Where a robot's upper arm is screwed to a joint housing, a groove is left round the outside: 114 mm in diameter at its floor and 7.5 mm wide, between shoulders of 117 mm. Sixteen screw heads lie in notches in that floor, 0.5 mm below it. Each notch is 11.2 mm long round the groove and runs across its whole width. Cover them and keep out dust, grease and splashed water.

The two sides of the groove don't turn against each other. The cover has to pass over the 117 mm end of the arm, and a dealer must be able to take it off without tools to reach the screws. It may stand up to 1 mm above the shoulders. Each robot has two such grooves, which makes 1,200 covers a year.

A plain elastic band does the whole job without a fastener, as long as it is moulded a little wider than the groove. NBR stands up to grease, and the band is pressed and cured on a plug.

It is moulded 7.8 mm wide, 0.3 mm more than the groove. Over the notches only its edges can seal, against the shoulders, and the stretch on the floor narrows it. A band as wide as the groove, 7.5 mm, would shrink to about 7.46 mm and leave a gap of 0.04 mm, through which water creeps to the screws. This one is still about 7.75 mm wide when stretched, so once a thumb has pressed it in, the shoulders squeeze its edges by about 0.25 mm and keep it in place. Its moulded bore is 112.6 mm, 1.2 % under the groove's floor, and this stretch holds it tight on the floor between the notches. To pass the 117 mm end of the arm it stretches by only 4 %, which a hand can do.

The outside is moulded at 117 mm. Stretched onto the larger floor and squeezed between the shoulders, the band stands about 0.75 mm above them, within the 1 mm allowed.

The part in CadQuery (millimetres):

```python
"""Upper arm ring."""

import cadquery as cq

NECK = 7.5
RING_THICK = 1.5
RING_STRETCH = 0.012
RING_SQUEEZE = 0.15  # a side: moulded wider than the groove, so that its edges seal against the shoulders
r = 58.5


def ring(inner, outer, low, high):
    return cq.Workplane("XY", origin=(0, 0, low)).circle(outer).circle(inner).extrude(high - low)


lap = 0

result = ring((r - RING_THICK) * (1 - RING_STRETCH), r, -NECK - RING_SQUEEZE, lap + RING_SQUEEZE)
```
